Upper half of a toy dart cannon on a robot's shoulder. Datum: the bore's axis; X sideways, Y backward, Z up; the lower half meets it at Z = 0 (mm).

- Muzzle: Ø24.4 where it leaves the front at Y −11; its flange, Ø26.6, lies from Y −9.2 to −7.7 and must be trapped. Behind it two keys, at X ±11 to ±12.9 and Z ±1.2, reach back to Y −6 and keep it from turning. Its tube, up to Ø11, runs back to Y 11.3.
- Trigger: a plate 10.2 wide from Y 13.5 to 15.9, with a button 4 wide on top, which reaches back to Y 17.4 and up to Z 24.2. It slides up 0.8 until its shoulders meet a stop at Z 18.5; the button then needs to stay in reach.
- Plunger: nose 6.4 × 3.6; collar stops forward at Y 18; its wings, 9.2 × 2, travel 15.5 back.
- Launch spring: Ø5.8, seat at Y 39.5, 3.6 N. It lies loose in the lower half and should be squeezed as the halves close.
- The robot's head comes within 17.9 of the axis at one side.
- Fingers press it; falls from a table. 100,000 a year.

The lower half is loaded piece by piece, so this half must close over everything straight down. It is a black ABS moulding with a 1.3 mm wall, radius 16.3 mm, and side blocks that reach 17.4 mm, 0.5 mm short of the head.

Inside, ribs do the work. One behind the front wall traps the muzzle's flange. A block from Y 11.7 to 18 guides the trigger's plate, and its rear face stops the plunger. Two long ribs form the plunger's channel, with cut-outs in which its wings travel.

A slanted finger at the rear reaches 7 mm below the joint. As the halves close, it pushes the loose spring forward, until the spring rests on its upright face at Y 39.5. Nobody has to hold the spring, but it must lie against the plunger's collar, with the plunger forward. With a free length of 21.6 mm its end would then be at Y 40.9, and the finger's tip comes down at 41.0, only 0.1 mm behind it, which is less than the halves can shift on each other as they close; a spring that is longer or lies further back gets caught under the tip. So the spring's designer is asked for a free length of 21.2 mm +0/−0.8 and 6.2 active coils. That leaves at least 0.5 mm before the tip, and the closed halves still squeeze the shortest spring by 0.2 mm; with that many coils it keeps its 3.6 N. The longest spring still gets caught if it lies over 0.5 mm further back, so whoever lays it in must push it forward.

A tower on top rises to Z 19.8. The underside of its roof, at 18.5, is the trigger's upper stop, and the button comes out through a slot. Two screw bosses meet the lower half, and a rebate on each side takes its lip.

CAD program (FreeCAD, mm):

```python
"""Cannon top."""

import math
import FreeCAD as App
import Part
from FreeCAD import Vector

WALL = 1.3
RIB = 1.1
DRAFT = 1.5
PIN_DRAFT = 0.6
COVE = WALL / 2  # radius of the inside corners between walls
ROOT_R = 0.35  # the same at the roots of ribs and bosses
LEAD_IN = 0.3
BORE_DEEP = 12  # of a boss
LIP = 0.6  # stepped lip in each seam
SEAM_PLAY = 0.1
BURIED = 0.85  # ribs and bosses end this far under the skin
PLAY = 0.15  # round trapped pieces
PILOT_D = 1.84
BOSS_D = 4.6
CANNON_R = 16.3
CANNON_FRONT = -11
CANNON_REAR = 43
MUZZLE_R = 12.2
CANNON_BLOCKS = ((2, 12, 17.4, 6), (-5.5, -1.5, 17.1, 4.5))  # on each side: from, to, reach, half their height
TOWER_TOP = 19.8
TOWER_STEPS = ((-8, -3, 1.6, 17.4), (-5, 8, 3.2, 18.2), (21, 26, 4.6, 18.6))  # from, to, half their width, top
TRIGGER_Y = 14.7
TRIGGER_T = 2.4
TRIGGER_W = 10.2
CANNON_SCREWS = ((-10.6, 25.5, 0), (10.6, 33, 0))
DART_STROKE = 15  # to the latch
DART_PUSH = DART_STROKE + 0.5  # to the plunger's stop
DART_KNOB_D = 3.6
DART_KNOB_L = 5
FORK = (6.4, DART_KNOB_L - 0.6)  # the plunger's nose: width, and length of its prongs
PLUNGER_STOP = 18
PLUNGER_COLLAR = 1.3
SPRING_SEAT = 39.5


def prism(sides, z0, z1, radius=0, grow=0, draft=DRAFT, level=None):
    """A rectangle (x0, x1, y0, y1) drawn from z0 to z1, narrowing by the draft; it has its given size at z0, or at level."""
    x0, x1, y0, y1 = sides
    slope = math.tan(math.radians(draft)) * math.copysign(1, z1 - z0)
    (low, a), (high, b) = sorted((z, grow - slope * (z - (z0 if level is None else level))) for z in (z0, z1))
    # a wedge narrows along Y, so it is turned upright
    solid = Part.makeWedge(x0 - a, low, -y1 - a, -y1 - b, x0 - b, x1 + a, high, -y0 + a, -y0 + b, x1 + b)
    solid.rotate(Vector(0, 0, 0), Vector(1, 0, 0), 90)
    if radius:
        solid = solid.makeFillet(radius, [e for e in solid.Edges if e.BoundBox.ZLength > 0.1])
    return solid


def across_x(points, x0, x1):
    """A polygon of (Y, Z) drawn from x0 to x1."""
    spots = [Vector(x0, y, z) for y, z in points]
    return Part.Face(Part.makePolygon(spots + spots[:1])).extrude(Vector(x1 - x0, 0, 0))


def post(x, y, d, z0, z1, draft=PIN_DRAFT):
    """A round post, d across at z1 and wider by the draft at z0, above it."""
    wide = d / 2 + (z0 - z1) * math.tan(math.radians(draft))
    return Part.makeCone(d / 2, wide, z0 - z1, Vector(x, y, z1))


def turned(profile, at=(0, 0, 0), way="Z", half=False):
    """A profile of (radius, place) turned about an axis through at; or only the half above the parting."""
    axis, across = {"X": (Vector(1, 0, 0), Vector(0, 1, 0)),
                    "Y": (Vector(0, 1, 0), Vector(-1, 0, 0)),
                    "Z": (Vector(0, 0, 1), Vector(1, 0, 0))}[way]
    spots = [Vector(*at) + across * r + axis * s for r, s in profile]
    face = Part.Face(Part.makePolygon(spots + spots[:1]))
    return face.revolve(Vector(*at), axis, 180 if half else 360)


def inside_corners(part, xs, ys, zs):
    """The edges at which two faces of a part meet in an inside corner, and whose middle lies in the zone."""
    corners = []
    for edge in part.Edges:
        if edge.Degenerated:
            continue
        at = edge.valueAt(edge.getParameterByLength(edge.Length / 2))
        if not all(low < v < high for v, (low, high) in zip((at.x, at.y, at.z), (xs, ys, zs))):
            continue
        faces = part.ancestorsOfType(edge, Part.Face)
        if len(faces) != 2:
            continue
        a, b = [face.normalAt(*face.Surface.parameter(at)) for face in faces]
        if a.cross(b).Length < 0.3:
            continue
        # an inside corner has material in three of the four quarters around it
        quarters = [at + (a * i + b * j) * 0.01 for i in (1, -1) for j in (1, -1)]
        if sum(bool(part.isInside(q, 1e-6, False)) for q in quarters) == 3:
            corners.append(edge)
    return corners


def rib(x0, x1, y0, y1, top, root=45):
    """A rib of that size at its top, which thickens toward the wall."""
    return prism((x0, x1, y0, y1), root, top, draft=PIN_DRAFT, level=top)


def bore(x, y, d, level, deep=BORE_DEEP):
    """A blind hole with a lead-in, d across at its mouth on that level, which narrows upward."""
    profile = ((0, -0.5), (d / 2 + LEAD_IN + 0.5, -0.5), (d / 2, LEAD_IN), (d / 2 - deep * math.tan(math.radians(PIN_DRAFT)), deep), (0, deep))
    return turned(profile, (x, y, level))


def boss(x, y, level, hole=PILOT_D, d=BOSS_D, deep=BORE_DEEP):
    """A screw boss that stands from the wall to the level of the joint."""
    return post(x, y, d, 45, level).cut(bore(x, y, hole, level, deep))


def rod(r, start, end, way="Y"):
    return turned(((0, start), (r, start), (r, end), (0, end)), way=way)


GATE = (TRIGGER_Y - TRIGGER_T / 2, TRIGGER_Y + TRIGGER_T / 2)


def cannon_tower(depth=0):
    return prism((-6.3, 6.3, 6.5, 23), 8, TOWER_TOP - depth, 1, -depth, 10, 15)


def cannon_inside(depth):
    r = CANNON_R - depth
    drum = turned(((0, CANNON_FRONT + depth), (r - 1, CANNON_FRONT + depth + 0.3), (r, CANNON_FRONT + 3.9), (r, 13), (r - 0.4, 16.5), (r - 0.5, CANNON_REAR - 3.6), (r - 2.4, CANNON_REAR - depth - 0.4), (0, CANNON_REAR - depth)), way="Y")
    rims = sorted([e for e in drum.Edges if not e.Degenerated and isinstance(e.Curve, Part.Circle)], key=lambda e: e.CenterOfMass.y)
    drum = drum.makeFillet(COVE, [rims[0], *rims[-2:]])
    tower = cannon_tower(depth)
    tower = tower.makeFillet(COVE, [e for e in tower.Edges if e.CenterOfMass.z > TOWER_TOP - depth - 0.01])
    return drum.fuse(tower)


def cannon_notches():
    """For the muzzle, its tube, and the plunger's fork."""
    fork = (-FORK[0] / 2 - 0.2, FORK[0] / 2 + 0.2, GATE[0] - 3, PLUNGER_STOP + 0.1)
    return [rod(MUZZLE_R + PLAY, CANNON_FRONT - 1, CANNON_FRONT + WALL + 0.6), rod(5.9, CANNON_FRONT + 2.5, GATE[0] - 2),
            prism(fork, -1, DART_KNOB_D / 2 + 0.2, draft=0)]


def trigger_slot():
    return prism((-2, 2, GATE[0], GATE[1] + 1.5), 12, 22, grow=0.15, draft=PIN_DRAFT, level=20)


def cannon_seam(play, z0, z1):
    """The rebate for the lip along both sides."""
    r = CANNON_R - WALL / 2
    return [prism((*sorted((hand * (r - WALL / 2 - 0.6 - play), hand * (r + play))), CANNON_FRONT + 6 - play, 17.5 + play), z0, z1, draft=0) for hand in (1, -1)]


r, front, rear = CANNON_R, CANNON_FRONT, CANNON_REAR


def ring(y0, y1, high):
    return turned(((r - 1, y0), (r + high, y0 + 0.3), (r + high, y1 - 0.3), (r - 1, y1)), way="Y", half=True)


shell = turned(((0, front), (r - 2, front + 0.3), (r - 0.5, front + 1.4), (r, front + 3.4), (r, 20), (r - 0.4, 20.3), (r - 0.5, rear - 3.6), (r - 1.2, rear - 1.6), (r - 3, rear - 0.4), (0, rear)), way="Y", half=True)
shell = shell.fuse([prism((*sorted((hand * 14.8, hand * out)), y0, y1), 0, high, 0.8, draft=3) for hand in (1, -1) for y0, y1, out, high in CANNON_BLOCKS]).removeSplitter()
shell = shell.fuse([ring(-1, 2, 0.6), ring(10, 13, 0.6), cannon_tower(), *(prism((-half, half, y0, y1), 14.8, top, 0.8, draft=12) for y0, y1, half, top in TOWER_STEPS)]).removeSplitter()
shell = shell.fuse(turned(((0, -7.5), (4.2, -7.1), (4.4, 0), (4.2, 7.1), (0, 7.5)), (0, TRIGGER_Y, 13.9), "X", True)).removeSplitter()
shell = shell.cut(cannon_inside(WALL)).removeSplitter()

# Ribs and bosses are cut off where they are buried in the wall
beyond = Part.makeBox(60, 80, 60, Vector(-30, -20, 0.3)).cut(cannon_inside(BURIED))

guide, top, channel = TRIGGER_W / 2 + 0.15, 0.3, FORK[0] / 2 + 0.2
floor = 30  # of the trigger's slot: it runs on up to the tower's roof
slot = (-guide, guide, GATE[0] - 0.15, GATE[1] + 0.15)
travel = prism((-9, 9, PLUNGER_STOP, PLUNGER_STOP + PLUNGER_COLLAR + DART_PUSH), -1, 1.2, draft=0)  # of the plunger's wings; it ends before the spring is solid
ribs = [rib(-16, 16, front + WALL + 2.2, front + WALL + 2.2 + RIB, 1.3),  # backs the muzzle's flange
        rib(-guide - 1.5, guide + 1.5, GATE[0] - 1.8, PLUNGER_STOP, top).cut([prism(slot, -1, floor, draft=PIN_DRAFT, level=14), prism(slot, 0, 1.1, grow=0.55, draft=30)]),
        *(rib(*sorted((hand * channel, hand * (channel + 1.2))), PLUNGER_STOP - 0.5, rear, top).cut(travel) for hand in (1, -1)),
        rib(-0.6, 0.6, PLUNGER_STOP - 0.5, rear, 3.4)]
shell = shell.fuse([solid for one in ribs for solid in one.cut(beyond).Solids]).removeSplitter()


def roots(y0, y1, low=3.6, high=r - 1):
    return (WALL - r, r - WALL), (y0, y1), (low, high)


shell = shell.makeFillet(ROOT_R, inside_corners(shell, *roots(front + WALL, 0, 1)))
shell = shell.makeFillet(ROOT_R, inside_corners(shell, *roots(22, rear - 1)))
shell = shell.makeFillet(ROOT_R, inside_corners(shell, *roots(PLUNGER_STOP - 0.1, PLUNGER_STOP + 0.3, high=13)))

shell = shell.fuse([solid for screw in CANNON_SCREWS for solid in boss(*screw).cut(beyond).Solids]).removeSplitter()
shell = shell.cut(cannon_notches()).removeSplitter()
button_way = prism((-2, 2, GATE[1], PLUNGER_STOP + 0.2), -1, TOWER_TOP - WALL, grow=0.2, draft=PIN_DRAFT, level=TOWER_TOP)
shell = shell.cut([trigger_slot(), button_way, *cannon_seam(SEAM_PLAY / 2, -0.5, LIP + SEAM_PLAY)]).removeSplitter()
shell = shell.fuse(rib(-2.8, 2.8, SPRING_SEAT, rear, 0).cut(beyond).Solids).removeSplitter()
finger = across_x(((SPRING_SEAT, 0.5), (SPRING_SEAT, -3), (rear - WALL - 0.7, -7), (rear - WALL - 0.25, -7), (rear - WALL - 0.1, 0.5)), -3, 3)
shell = shell.fuse(finger.common(prism((-2.7, 2.7, 30, 50), 1, -8))).removeSplitter()  # the launch spring lies free in the bottom half; this finger squeezes it as the halves close

result = shell
Part.show(result)
```
